Cables pass through the middle of an oil-filled gear case, along the axis of its last wheel. We need the sleeve that keeps oil and cables apart.

Datum is the outer end of the wheel's 45 mm bore, outward positive; the bore is 62 mm deep. The sleeve turns with the wheel, up to 170°/s and ±300°. A lip seal, 45 x 60 x 8 mm, is fixed in the case cover from 34 to 42 mm and runs on the sleeve. Fixed parts begin at 68 mm. A polyethylene liner, 40 mm outside and 35.2 inside, comes through the wheel from the far side. The sleeve must hold its end and keep it from sliding out. Cables inside it may not meet an edge. One per robot, 400 a year.

The sleeve fits between a 45 mm bore and a 40 mm liner, so its wall is about 2.5 mm. A lip seal wears a groove into soft steel, so the piece is turned from 42CrMo4 tube, hardened, and ground by plunging, which leaves no spiral to pump oil past the lip.

One outside diameter of 45.04 mm serves both jobs: pressed 25 mm into the wheel, and as the seal's track. The sleeve is 76 mm long and ends at 51 mm, 9 mm past the seal and 17 mm short of the fixed parts.

The cover brings the seal over that end. A 0.8 mm chamfer would leave 43.4 mm there, and a 45 mm lip needs 41.5 mm or less to slip on uncut. So this end has a smooth taper instead, 5 mm long at 20° to the axis, down to 41.4 mm. It begins at 46 mm, 4 mm clear of the seal, and its edge there is rounded to a radius of 2 mm.

Inside, a bore of 39.92 mm grips the liner over 73 mm. At the outer end a 3 mm lip of 37 mm bore stops it. The lip is wider than the liner's own 35.2 mm, so it stands behind the plastic and the cables don't rub on it.

The part in build123d (millimetres):

```python
"""Cable tube. z points outward, and the brief's datum is at z = 41."""

from collections import namedtuple
from math import acos, atan2, cos, degrees, hypot, radians, sin, tan
from build123d import *

LEAD_IN = 0.8
TWIST_POINT = 118
TIGHT = 0.04
GROOVE_DEPTH = 0.75
PITCH = {3: 0.5, 5: 0.8, 6: 1, 8: 1.25, 10: 1.5, 12: 1.75, 16: 2, 20: 2.5, 24: 3, 30: 2}
PLUG_PITCH = 1.5
LINER = (40, 2.4)
LINER_TIGHT = 0.08
HUB_BORE = 45
CABLE_TUBE_BORE, CABLE_TUBE_ENDS, CABLE_TUBE_LIP = 37, (16, 92), 3  # the lip stops the liner, and stays behind its bore
CABLE_TUBE_TAPER = (5, 20, 2)  # at the outer end, it opens the seal's lip: length, angle, radius of its edge
SUB = Mode.SUBTRACT
UP = (Align.CENTER, Align.CENTER, Align.MIN)


def under(z, x=0, y=0):
    return Plane((x, y, z), (1, 0, 0), (0, 0, -1))


def moved(plane, u, v, height=0):
    return Plane(plane.from_local_coords((u, v, height)), plane.x_dir, plane.z_dir)


def polar(radius, angle, about=(0, 0)):
    return about[0] + radius * cos(radians(angle)), about[1] + radius * sin(radians(angle))


def belt(circles):
    """Each arc of an outline: its circle, and the angles at which the belt meets and leaves it."""
    leave = [degrees(atan2(b[1] - a[1], b[0] - a[0]) - acos((a[2] - b[2]) / hypot(b[0] - a[0], b[1] - a[1]))) for a, b in zip(circles, circles[1:] + circles[:1])]
    return [(c, leave[k - 1], leave[k - 1] + (leave[k] - leave[k - 1]) % (360 if c[2] > 0 else -360)) for k, c in enumerate(circles)]


def outline(circles, plane=Plane.XY):
    with BuildSketch(plane) as sketch:
        if len(circles) == 1:
            with Locations(circles[0][:2]):
                Circle(circles[0][2])
        else:
            arcs = [[polar(c[2], angle, c) for angle in (a, (a + b) / 2, b)] for c, a, b in belt(circles)]
            with BuildLine():
                for arc, following in zip(arcs, arcs[1:] + arcs[:1]):
                    ThreePointArc(*arc)
                    Line(arc[2], following[0])
            make_face()
    return sketch.sketch


def polygon(points, plane=Plane.XY):
    with BuildSketch(plane) as sketch:
        with BuildLine():
            Polyline(*[p[:2] for p in points], close=True)
        make_face()
        for u, v, radius in (p for p in points if len(p) == 3):
            fillet(sketch.vertices().sort_by_distance((u, v, 0))[0], radius)
    return sketch.sketch


def turn(profile, plane=Plane.XY, mode=Mode.ADD):
    """Revolves a profile about the plane's normal."""
    revolve(polygon(profile, Plane(plane.origin, plane.x_dir, -plane.y_dir)), Axis(plane.origin, plane.z_dir), mode=mode)


def steps(*lands, bore=0, edge=LEAD_IN):
    """The profile of a shaft with lands (diameter, from, to), chamfered at both ends."""
    points = [(d / 2, z) for d, *ends in lands for z in ends]
    (r0, z0), (r1, z1), r = points[0], points[-1], bore / 2
    inside = [(r + edge, z1), (r, z1 - edge), (r, z0 + edge), (r + edge, z0)] if bore else [(0, z1), (0, z0)]
    return [(r0 - edge, z0), (r0, z0 + edge), *points[1:-1], (r1, z1 - edge), (r1 - edge, z1), *inside]


Facing = namedtuple("Facing", "name plane outline high")  # all that stands over the plane inside the outline
Seat = namedtuple("Seat", "name plane d depth down", defaults=[0])  # a fitted bore with its lead-in, or without one if it begins far down another
Groove = namedtuple("Groove", "name plane o_ring")
Slot = namedtuple("Slot", "name plane outline depth")  # with fitted flanks


def pilot_hole(cut):
    """Diameter and depth of the drilled hole that comes before a tap or a reamer."""
    if cut.kind == "ream":
        return cut.d - (0.2 if cut.d <= 13 else 0.5), cut.depth + 0.6
    pitch = PLUG_PITCH if cut.kind == "plug" else PITCH[cut.d]
    return round(cut.d - pitch + 0.01, 1), cut.depth + 2 * pitch


def hole_profile(cut):
    r, cone = cut.d / 2, tan(radians(90 - cut.point / 2))
    if cut.kind == "sink":
        return [(0, 0), (r, 0), (r, cut.depth + 1), (0, cut.depth + 1)]
    if cut.kind == "drill":
        return [(0, 0), (r, 0), (r, -cut.depth), (0, -cut.depth - r * cone)]
    d, depth = pilot_hole(cut)
    if cut.kind == "ream" and (cut.d <= 13 or cut.point == TWIST_POINT):  # reamed down to the drill's cone
        return [(0, 0), (r, 0), (r, (r - d / 2) * cone - depth), (0, -depth - d / 2 * cone)]
    return [(0, 0), (r, 0), (r, -cut.depth), (d / 2, -cut.depth), (d / 2, -depth), (0, -depth - (d <= 25) * d / 2 * cone)]


def machine(cuts):
    """Cuts the features into the part that is being built."""
    for cut in cuts:
        if isinstance(cut, Facing):
            extrude(outline(cut.outline, cut.plane), cut.high + 1, dir=cut.plane.z_dir, mode=SUB)
        elif isinstance(cut, Groove):
            groove(cut.o_ring, cut.plane)
        elif isinstance(cut, Slot):
            prism(cut.outline, cut.plane, -cut.depth, SUB)
        elif isinstance(cut, Seat) and cut.down:
            bores([(0, 0)], cut.d, -cut.depth, 0, cut.plane)
        elif isinstance(cut, Seat):
            r = cut.d / 2
            turn([(0, 0.2), (r + LEAD_IN + 0.2, 0.2), (r, -LEAD_IN), (r, -cut.depth), (0, -cut.depth)], cut.plane, SUB)
        else:
            tool = turned(hole_profile(cut))
            with Locations(*[moved(cut.plane, *spot) for spot in cut.spots]):
                add(tool, mode=SUB)


def turned(profile, plane=Plane.XY):
    with BuildPart() as part:
        turn(profile, plane)
    return part.part


def bores(spots, d, start, end, plane=Plane.XY):
    with Locations(*[moved(plane, u, v, min(start, end)) for u, v in spots]):
        Cylinder(d / 2, abs(end - start), align=UP, mode=SUB)


def prism(circles, plane, amount, mode=Mode.ADD):
    extrude(outline(circles, plane), amount, dir=plane.z_dir, mode=mode)


CABLE_TUBE_LAND = (HUB_BORE + TIGHT, *CABLE_TUBE_ENDS)
CABLE_TUBE = steps(CABLE_TUBE_LAND, bore=CABLE_TUBE_BORE)
(long, angle, edge), r, end = CABLE_TUBE_TAPER, CABLE_TUBE_LAND[0] / 2, CABLE_TUBE_ENDS[1]
CABLE_TUBE[2:4] = [(r, end - long, edge), (r - long * tan(radians(angle)), end)]  # the taper, in place of the outer end's chamfer
CABLE_TUBE_SEAT = Seat("liner", under(CABLE_TUBE_ENDS[0]), LINER[0] - LINER_TIGHT, CABLE_TUBE_ENDS[1] - CABLE_TUBE_LIP - CABLE_TUBE_ENDS[0])


def ring(bore, outside, start, end, plane=Plane.XY, mode=Mode.ADD):
    turn([(bore / 2, start), (outside / 2, start), (outside / 2, end), (bore / 2, end)], plane, mode)


def groove_sizes(bore, cord):
    """Inside, outside and floor of a groove in a face, which squeezes its O-ring by a quarter."""
    return bore - cord / 6, bore + 2.5 * cord, -GROOVE_DEPTH * cord


def groove(o_ring, plane):
    ring(*groove_sizes(*o_ring), 0, plane, SUB)


body = turned(CABLE_TUBE)
cores = []
cuts = [CABLE_TUBE_SEAT]

with BuildPart() as part:
    add(body)
    for core in cores:
        add(core, mode=SUB)
    machine(cuts)

result = part.part
```
